Inside an office chair's tilt mechanism, built 50,000 times a year, a greased steel tube 16 mm in diameter slides 8 mm along its own axis and turns 12 degrees, and it must stay wherever it is slid. Something has to press up on it with about 15 N, standing on a flat 4 mm steel floor that may be drilled; the tube's axis runs 13 mm above this floor. A strip of floor 20 mm wide is free from the tube to 80 mm ahead of it, except that another tube crosses 38 mm ahead of the first one's axis, with 14 mm of height left beneath it.

A few tenths of a millimetre of error in the tube's height must barely change the force, so a long, soft leaf suits better than a short, stiff one. I use stainless spring strip (301), 0.8 x 12 mm, blanked and bent; it needs no coating that the tube would rub off.

A flat foot 24 mm long takes two 4 mm rivets at 10 mm pitch, so the leaf can't swing sideways. The arm is 47 mm long and rises at 5.8 degrees in its fitted position, to meet the sliding tube's underside 5 mm above the floor. That also keeps it well below the crossing tube.

The contact is 43 mm from the bend. There 15 N bends the strip by F L³ / 3EI = 4 mm, so it is formed that much higher when free. The stress is 15 x 43 / 1.28 = 504 MPa, which hard-rolled 301 bears. The bend radius is 5 mm on the centreline.

The part in CadQuery (millimetres):

```python
"""Lever spring, drawn as fitted, not as formed.

The origin is on the floor under the middle of the foot, 55 mm ahead of the
sliding tube's axis; Y runs toward that tube and Z up.
"""

import math
import cadquery as cq

LEAF_T = 0.8
LEAF_W = 12
LEAF_PITCH = 10
LEAF_FOOT = 12
LEAF_L = 47
LEAF_RISE = 5.8


def sin(degrees):
    return math.sin(math.radians(degrees))


def cos(degrees):
    return math.cos(math.radians(degrees))


LEAF_BEND = 5

# The middle of the leaf's tip, and half its thickness square to the rising arm
tip_y = LEAF_FOOT + LEAF_L * cos(LEAF_RISE)
tip_z = LEAF_T / 2 + LEAF_L * sin(LEAF_RISE)
dy = LEAF_T / 2 * sin(LEAF_RISE)
dz = LEAF_T / 2 * cos(LEAF_RISE)
miter = LEAF_T / 2 * math.tan(math.radians(LEAF_RISE / 2))

# Presses up on the sliding tube with 15 N, so that it stays where it is slid
leaf = (
    cq.Workplane("YZ")
    .workplane(offset=-LEAF_W / 2)
    .polyline([
        (-LEAF_FOOT, 0),
        (LEAF_FOOT + miter, 0),
        (tip_y + dy, tip_z - dz),
        (tip_y - dy, tip_z + dz),
        (LEAF_FOOT - miter, LEAF_T),
        (-LEAF_FOOT, LEAF_T),
    ])
    .close()
    .extrude(LEAF_W)
)
leaf = (
    leaf.edges("|X")
    .edges(cq.selectors.NearestToPointSelector((0, LEAF_FOOT + miter, 0)))
    .fillet(LEAF_BEND + LEAF_T / 2)
)
leaf = (
    leaf.edges("|X")
    .edges(cq.selectors.NearestToPointSelector((0, LEAF_FOOT - miter, LEAF_T)))
    .fillet(LEAF_BEND - LEAF_T / 2)
)

holes = (
    cq.Workplane("XY")
    .rarray(1, LEAF_PITCH, 1, 2)
    .circle(4.1 / 2)
    .extrude(LEAF_T)
)

result = leaf.cut(holes)
```
